Requirements for a removable floor in the nose of a trolley's lowest shelf. Under it stands a drip pan that staff empty. Datum: the middle of the front uprights' front faces; distances run forward (+) or back (-).
- A curved band surrounds the nose. Its inner face is at +78.5 mm in the middle and at y = ±238.5 at the sides.
- Uprights fill the corners from 0 to -25 mm, beyond y = ±215. Behind them side rails, flush with the shelf, fill the same width.
- Supports, level with each other within 0.1 mm: a cross rail from 0 to -25 mm, and the pan's rim ahead of it.
- The tray's rim starts at -22.5 mm and lies on this part. The tray's body, 382 mm wide with 14 mm corners, starts at -36.5 mm.
- The fixed shelf begins at -55 mm.
- Soup from the shelf above must reach the pan. It falls through two 5 mm slots, curved from (+49, ±204) through (+31, ±218) to (+8, ±216), and two 6 mm holes at (+40, ±60).
- It comes out without tools once the tray is lifted. 300 a year.

The plate lies loose: the cross rail and the pan carry it, and the tray's rim holds it down. So it needs neither screws nor folds. I cut it by laser from 1.5 mm DC01 and powder coat it.

The outline follows band, uprights and side rails with a gap of 1.5 mm all round, so it lifts straight up even with coated edges. At the rear a recess with 14 mm corners clears the tray's body by 2 mm. Two short horns beside it run back to -53.5 mm and fill the shelf up to the fixed part.

The recess edge lies at -34.5 mm, which is 9.5 mm behind the cross rail. With the tray out, a finger gets under it there. The tray's rim overlaps this edge by 12 mm, and its front line presses over the rail, so the plate cannot tip up.

Two curved slots, 5 mm wide, drain the front corners into the pan. There are also two 6 mm holes nearer the middle. All four lie right under those of the shelf above. The pan's rim ends flush with the plate's edge, so a splash that runs over this edge falls beside the pan, and must be wiped up with plate and pan out.

The model, in OpenSCAD:

```openscad
// Nose plate. It lies on the cross rail and the drip pan, and the tray's rim holds it down. With the tray out, a finger lifts its rear edge.
// The brief's datum lies at x = -635, forward is -x, and the plate's top face is on z = 0.

$fn = 96;

SIDES = [-1, 1];                    // left, right
SHEET_T = 1.5;
HALF = 240;
NOSE = [-715, 30, 78];              // tip, corner radius and corner angle
FLAT = 3;                           // the flat between two rolled arcs
POST = 25;
FRONT_X = -635;
REAR_X = -130;
RAIL_X = (FRONT_X + REAR_X) / 2;
TRAY = [RAIL_X, 460];
TRAY_W = 410;
TRAY_RIM = 14;
DRAIN_ARC = [[-684, 204], [-666, 218], [-643, 216]];
DRAIN_W = 5;
NOSE_HOLE = [-675, 60, 6];
TRAY_OPENING_R = 14;
NOSE_SEAM_X = -580;
NOSE_GAP = 1.5;                     // the lowest shelf's nose lifts out, with this gap all round
eps = 0.1;

function about(middle, pitch) = [middle - pitch / 2, middle + pitch / 2];

function polar(radius, angle) = radius * [cos(angle), sin(angle)];

function arc(centre, radius, from, to, steps = 48) =
    [for (i = [0:steps]) centre + polar(radius, from + (to - from) * i / steps)];

// The centre of the circle through three points.
function arc_centre(p) =
    let (
        u = p[1] - p[0],
        v = p[2] - p[1],
        j = u * (p[0] + p[1]) / 2,
        k = v * (p[1] + p[2]) / 2
    )
    [j * v.y - k * u.y, k * u.x - j * v.x] / (u.x * v.y - u.y * v.x);

// A rectangle between two values on each axis.
module panel(u, v, radius = 0) {
    translate([u[0] + radius, v[0] + radius])
        offset(r = radius)
            square([u[1] - u[0] - 2 * radius, v[1] - v[0] - 2 * radius]);
}

// The room between the nose band and the front posts, less a gap all round.
module nose_outline(gap) {
    inset = SHEET_T + gap;
    tip = NOSE[0];
    radius = NOSE[1];
    angle = NOSE[2];
    c = cos(angle);
    s = sin(angle);

    // The crown's radius, and the x at which the straight sides end.
    big = (HALF - radius * (1 - c) - FLAT * s) / c;
    x = tip + radius * s + FLAT * c + big * (1 - s);

    polygon(concat(
        [[FRONT_X - gap, HALF - inset]],
        arc([x, HALF - radius], radius - inset, 90, 90 + angle),
        arc([tip + big, 0], big - inset, 90 + angle, 270 - angle, 96),
        arc([x, radius - HALF], radius - inset, 270 - angle, 270),
        [[FRONT_X - gap, inset - HALF]]
    ));
}

module shelf_outline(tray, gap) {
    difference() {
        union() {
            nose_outline(gap);
            panel([FRONT_X - gap - eps, NOSE_SEAM_X - gap], about(0, 2 * (HALF - POST - gap)));
        }
        panel(about(tray[0], tray[1] - 2 * TRAY_RIM + 4),
              about(0, TRAY_W - 2 * TRAY_RIM + 4), TRAY_OPENING_R);
    }
}

// A curved slot with round ends.
module drain() {
    centre = arc_centre(DRAIN_ARC);
    first = DRAIN_ARC[2] - centre;
    last = DRAIN_ARC[0] - centre;
    radius = norm(first);
    from = atan2(first.y, first.x);
    to = atan2(last.y, last.x);
    r = DRAIN_W / 2;

    polygon(concat(
        arc(centre, radius + r, from, to),
        arc(DRAIN_ARC[0], r, to, to + 180),
        arc(centre, radius - r, to, from),
        arc(DRAIN_ARC[2], r, from + 180, from + 360)
    ));
}

translate([0, 0, -SHEET_T])
    linear_extrude(height = SHEET_T)
        difference() {
            shelf_outline(TRAY, NOSE_GAP);
            drain();
            mirror([0, 1, 0]) drain();
            for (s = SIDES)
                translate([NOSE_HOLE[0], s * NOSE_HOLE[1]])
                    circle(d = NOSE_HOLE[2]);
        }
```
